On the control arm of an orchard vehicle, a hood covers the control board. This part is the floor under both. x runs along the arm from the hood's lower end, y from its middle, and heights are from the floor's underside.

- Arm saddle below: M4 threads at (71, 29) and (122, 51); cable holes of 12.5 mm at (104, 40) and (140, 40).
- Cable bushes for 12 mm holes snap into the floor there.
- Board: four pressed-in M3 standoffs, for 4.2 mm holes, at x = 27 and 117, y = -49 and 21.
- Hood: 127 mm wide inside and 154 mm long at its foot. It goes on from above and is held by M4 screws from both sides at x = 22 and 115, 13 mm high. Its upper edge closes on a 10 mm seal strip on the floor.
- Rain and vibration; 60 a year.

The hood's screws come from the side, so the floor needs upright edges to hold their threads. I fold a shallow tray from 1.5 mm aluminium 5052-H32, which bends without cracking and adds little weight on the arm.

It is 126.4 mm wide outside, 0.3 mm clear of the hood on each side. The two flanges stand 22.5 mm high and carry 5.4 mm holes for M4 clinch nuts, as the sheet is too thin to tap.

The flanges stop at x = 130, while the floor runs on flat to 154. That leaves the last stretch free for the seal strip. Between the bends the floor is only 119.4 mm wide; if it ran on like that, 3.8 mm would stay open to the hood at each side, and rain could get in past the strip's ends. So it widens to 126.4 mm from x = 132 to 154. A relief cut 2 mm wide at the end of each flange, in to y = ±59, keeps the sheet from tearing there when it is bent. The strip also meets the upper cable bush: it starts at x = 144, while the bush's hole reaches 146 and its rim about 147.5. I ask the strip's designer to notch it there, 8 mm in radius round the hole's middle, which leaves 6 mm of it for the hood's edge.

The saddle screws get 4.5 mm clearance holes, the cable bushes 12 mm, and the standoffs 4.2 mm. All are cut in the flat by the laser, so board, cables and hood line up without drilling at assembly.

The model, in FreeCAD:

```python
"""Hood base."""

import math
import FreeCAD as App
import Part
from FreeCAD import Vector

BEND_R = {1: 1.5, 1.2: 1.5, 1.5: 2, 2: 2.5, 3: 4, 4: 5, 6: 8}  # inside radius by sheet thickness
CLEAR = {3: 3.2, 4: 4.5, 5: 5.5, 6: 6.6, 8: 9, 10: 11, 12: 13.5, 14: 15}  # clearance holes
FIT = 0.3  # gap to the hood at each side
CLINCH = {4: (5.4, 7.9, 2), 6: (8.7, 11, 4), 8: (10.5, 12.7, 5.5)}  # shank, body, height of the self-clinching nuts
SADDLE_SCREWS, SADDLE_LEADS, LEAD_D = [(671, 11), (722, -11)], (704, 740), 12.5
BOX_T = 1.5
HOOD_AT = 600
HOOD_W = 130
HOOD_MID = 40
HOOD_SCREWS, HOOD_SCREW_H = (22, 115), 13
BOARD_AT = (72, -14)
BOARD_HOLES = [(x, y) for x in (-45, 45) for y in (-35, 35)]


def holes(points, d):
    """Cutters for round holes through the floor."""
    return [Part.makeCylinder(d / 2, BOX_T + 2, Vector(x, y, -1)) for x, y in points]


def flange(a, b, y, t, length, through, d):
    """A bend up from the floor's edge at y, from x = a to b, and its straight leg, with holes at through (x, z)."""
    inner, outer = BEND_R[t], BEND_R[t] + t
    top = outer + length

    def on_bend(r, angle):
        angle = math.radians(angle)
        return Vector(a, y + r * math.sin(angle), outer - r * math.cos(angle))

    outer_top, inner_top = Vector(a, y + outer, top), Vector(a, y + inner, top)
    profile = Part.Wire([
        Part.Arc(on_bend(outer, 0), on_bend(outer, 45), on_bend(outer, 90)).toShape(),
        Part.LineSegment(on_bend(outer, 90), outer_top).toShape(),
        Part.LineSegment(outer_top, inner_top).toShape(),
        Part.LineSegment(inner_top, on_bend(inner, 90)).toShape(),
        Part.Arc(on_bend(inner, 90), on_bend(inner, 45), on_bend(inner, 0)).toShape(),
        Part.LineSegment(on_bend(inner, 0), on_bend(outer, 0)).toShape(),
    ])
    leg = Part.Face(profile).extrude(Vector(b - a, 0, 0))
    return leg.cut([Part.makeCylinder(d / 2, t + 2, Vector(x, y + inner - 1, z), Vector(0, 1, 0)) for x, z in through])


BOX_BEND = BOX_T + BEND_R[BOX_T]
HOOD_BASE = (3, 154)
RELIEF = (2, 0.7)  # width of the cut at each flange's end, and its reach inside the bend

t, (a, b), y = BOX_T, HOOD_BASE, HOOD_W / 2 - BOX_T - FIT - BOX_BEND
end, wide = HOOD_SCREWS[1] + 15, y + BOX_BEND  # past the flanges the floor is as wide as they are, for the seal strip
half = [(a, -y), (end, -y), (end, RELIEF[1] - y), (end + RELIEF[0], RELIEF[1] - y), (end + RELIEF[0], -wide), (b, -wide)]
corners = half + [(px, -py) for px, py in half[::-1]]
outline = Part.makePolygon([Vector(px, py, 0) for px, py in corners + corners[:1]])
base = Part.Face(outline).extrude(Vector(0, 0, t))
base = base.cut(
    holes([(x - HOOD_AT, HOOD_MID - z) for x, z in SADDLE_SCREWS], CLEAR[4])
    + holes([(x - HOOD_AT, HOOD_MID) for x in SADDLE_LEADS], LEAD_D - 0.5)
    + holes([(BOARD_AT[0] + x, BOARD_AT[1] + z) for x, z in BOARD_HOLES], 4.2)
)
side = flange(a, end, y, t, 19, through=[(x, HOOD_SCREW_H) for x in HOOD_SCREWS], d=CLINCH[4][0])
base = base.multiFuse([side, side.mirror(Vector(0, 0, 0), Vector(0, 1, 0))]).removeSplitter()

result = base
Part.show(result)
```
